A lid is needed to keep rain out of the battery and electronics in a unicycle's frame, whose open top measures 86 mm fore and aft by 164 mm across with 12 mm corners. From the middle of that opening, M4 threads lie 38.5 mm fore and aft and 48.5 mm to each side, under spacers that hold a sponge seal at 1.3 mm; a 31 mm seat tube rises 24 mm aft; and the lid carries a 16 mm push button 17 mm forward and a 12 mm key switch 20 mm aft, both 63 mm to the right, and a 12 mm charging socket 4 mm aft and 63 mm to the left, each on an 11 mm thread with a 3 mm nut. Yearly need: 1,000.

The lid is flat and all its features are holes, so I laser cut it from sheet and powder coat it. A moulded lid would need a tool for 1,000 pieces and gain nothing here. 5052 aluminium stands up well to rain.

At 2.5 mm thick, plate and nut together use 5.5 mm of the switches' 11 mm threads. The outline follows the frame, 86 x 164 mm with 12 mm corners, so no edge stands out to catch clothing.

The button's hole is 16.2 mm, the key switch's and socket's are 12.2 mm, and the four screws get 4.5 mm. Round the seat tube the hole is 31.6 mm. Those 0.3 mm a side let the plate lift off over the tube without scraping, and the sponge below does the sealing there. All these are sizes after coating: about 0.08 mm of powder on the edge takes 0.16 mm off a hole, so the laser must cut each hole 0.16 mm larger than drawn, or the switches may jam.

CAD program (CadQuery, mm):

```python
"""Top plate."""

import cadquery as cq

SIDES = (-1, 1)  # right, left
CLEARANCE = {3: 3.4, 4: 4.5, 5: 5.5, 6: 6.6}  # ISO 273 medium
LEG_L, LEG_OUTER_R = 86, 12
LEG_T = 38
LEG_Y = 63
PORT_INSET = 4.5
PORT_X, PORT_Y = LEG_L / 2 - PORT_INSET, LEG_T / 2 - PORT_INSET
SEAT_X = -24
SEAT_TUBE_D = 31
TOP_PLATE_T = 2.5
TUBE_GAP = 0.3
BUTTON_AT, LOCK_AT, SOCKET_AT = (17, -LEG_Y), (-20, -LEG_Y), (-4, LEG_Y)
BUTTON_D, LOCK_D, SOCKET_D, PANEL_PLAY = 16, 12, 12, 0.2
PLATE_SCREWS = [(x * PORT_X, y * (LEG_Y - PORT_Y)) for x in SIDES for y in SIDES]


def top_plate(screw_hole_d, tube_hole_d):
    return (
        cq.Workplane("XY")
        .rect(LEG_L, 2 * LEG_Y + LEG_T)
        .extrude(TOP_PLATE_T)
        .edges("|Z")
        .fillet(LEG_OUTER_R)
        .workplane(origin=(0, 0, 0))
        .pushPoints(PLATE_SCREWS)
        .circle(screw_hole_d / 2)
        .cutThruAll()
        .pushPoints([(SEAT_X, 0)])
        .circle(tube_hole_d / 2)
        .cutThruAll()
    )


plate = top_plate(CLEARANCE[4], SEAT_TUBE_D + 2 * TUBE_GAP)
for at, d in ((BUTTON_AT, BUTTON_D), (LOCK_AT, LOCK_D), (SOCKET_AT, SOCKET_D)):
    hole = cq.Workplane("XY").center(*at).circle((d + PANEL_PLAY) / 2).extrude(TOP_PLATE_T)
    plate = plate.cut(hole)

result = plate
```
